- The tendon of a toy hand's longest finger: pulled 13 mm it curls the finger, and pushed back it opens it.
- Datum: the knuckle axis, as (forward, up). At rest the middle joint is at (2.5, 35.9) and the tip joint at (12.8, 64.1).
- Lower end: drops over a peg of 3 diameter at (3.2, -11). The peg is 1.95 long.
- Upper end: snaps by hand into two hooks at (17.6, 64.7). They begin 3.25 each side of the middle and end at 5.55, with seats of 2.8 and a mouth of 2.2.
- Between them it runs 3.2 in front of the knuckle and the middle joint and 4.3 in front of the tip joint, in channels 6.5 wide at the floor. The lower end is first threaded through a gap 2.9 high, 6.9 wide at its floor and 9.2 at its top.
- The joints bend by a further 56, 44 and 41 degrees.
- Pull: up to 67 N if the finger is blocked. Push: about 2 N.
- 10,000 squeezes, dry, indoors; 200,000 pieces a year.

It has to bend thousands of times, pull hard and still push a little, which rules out a cord. I choose a flat PP strip, 6 mm wide and 0.8 mm thick. At 67 N it carries 14 MPa, under half of yield.

It is moulded to the finger's resting curl, with bends of 40 mm radius. Bent further, it springs back toward that shape and so helps to open the finger.

The lower end is a round eye, 7.5 mm across and 1.2 mm thick, with a 3.2 mm hole. The extra thickness makes up for the hole: 67 N over 5.2 mm² is 13 MPa. The eye is still thin enough for the 2.9 mm gap.

The upper end is a round toggle, 2.6 mm thick and 10.8 mm long, which snaps through the 2.2 mm mouth. Each end sticks out 2.4 mm past the strip and bends at about 26 MPa under the full pull. That is its most loaded spot while the finger is nearly straight. In a curled finger the strip itself is strained more: under the full pull it takes up the knuckle's 56 degrees in about 10 mm, a radius of about 10 mm, which stretches its skin by 0.4 / 10 = 4%, against about 2% in the toggle. How long the bends last is to be tested.

The model, in CadQuery:

```python
"""Long strap. The origin is on the knuckle axis; z runs up the first segment, which leans 4 degrees forward at rest, and y points backward."""

import math
import cadquery as cq

KNUCKLE_Z = 237.5
FINGERS = {"little": (23, 26), "ring": (31, 30), "middle": (36, 30), "index": (31, 30)}  # first and middle segment, axis to axis
REST = (4, 16, 14)  # bend of each joint from straight, where it stands against its opening stop
STRAP_WIDE, STRAP_THICK, STRAP_OFFSET, STRAP_BEND_R = 6, 0.8, 3.2, 40
EYE_D = 3.2
EYE_WIDE = 7.5
EYE_THICK = 1.2
EYE_Z = 226.5
TOGGLE_D, TOGGLE_WIDE, TOGGLE_AT = 2.6, 10.8, (-3.7, 3.2)  # the upper end: a toggle, in two hooks of the fingertip; y and z from the tip joint


def tan(degrees):
    return math.tan(math.radians(degrees))


def segment_places(finger):
    """Where the three segments of a finger stand at rest."""
    place, places = cq.Location((0, 0, KNUCKLE_Z)), []
    for bend, long in zip(REST, (0, *FINGERS[finger])):
        place = place * cq.Location((0, 0, long), (1, 0, 0), bend)
        places.append(place)
    return places


def strap_line(finger):
    """A strap's middle line (y, z) as its finger's first segment sees it: eye, two bends, toggle."""
    places = segment_places(finger)
    points = [cq.Location((0, -STRAP_OFFSET, EYE_Z))]
    points += [place * cq.Location((0, -STRAP_OFFSET, STRAP_OFFSET * tan(bend / 2))) for place, bend in zip(places[:2], REST)]
    points.append(places[2] * cq.Location((0, *TOGGLE_AT)))
    return [cq.Vector(*(places[0].inverse * p).toTuple()[0][1:]) for p in points]


finger = "middle"

line = strap_line(finger)
ways = [(b - a).normalized() for a, b in zip(line, line[1:])]
normals = [cq.Vector(-w.y, w.x) for w in ways]  # toward the inside of the bends
bends = [
    (p + (m + n) * (STRAP_BEND_R / (1 + m.dot(n))), m, n)  # centre, normals before and after
    for p, m, n in zip(line[1:], normals, normals[1:])
]
inner_r = STRAP_BEND_R - STRAP_THICK / 2
outer_r = STRAP_BEND_R + STRAP_THICK / 2

# up the inside of the bends, back down the outside
start = line[0] + normals[0] * (STRAP_THICK / 2)
outline = cq.Workplane("YZ").moveTo(start.x, start.y)
for centre, m, n in bends:
    p = centre - m * inner_r
    outline = outline.lineTo(p.x, p.y).threePointArc(
        centre - (m + n).normalized() * inner_r, centre - n * inner_r
    )
for side in (1, -1):
    p = line[-1] + normals[-1] * (side * STRAP_THICK / 2)
    outline = outline.lineTo(p.x, p.y)
for centre, m, n in reversed(bends):
    p = centre - n * outer_r
    outline = outline.lineTo(p.x, p.y).threePointArc(
        centre - (m + n).normalized() * outer_r, centre - m * outer_r
    )
p = line[0] - normals[0] * (STRAP_THICK / 2)
strap = outline.lineTo(p.x, p.y).close().extrude(STRAP_WIDE / 2, both=True)

eye = cq.Plane(
    origin=(0, line[0].x, line[0].y),
    xDir=(0, ways[0].x, ways[0].y),
    normal=(0, normals[0].x, normals[0].y),
)
strap = strap.union(cq.Workplane(eye).circle(EYE_WIDE / 2).extrude(EYE_THICK / 2, both=True))
strap = strap.cut(cq.Workplane(eye).circle(EYE_D / 2).extrude(EYE_THICK, both=True))

toggle = (
    cq.Workplane("YZ", origin=(0, line[-1].x, line[-1].y))
    .circle(TOGGLE_D / 2)
    .extrude(TOGGLE_WIDE / 2, both=True)
)

result = strap.union(toggle)
```
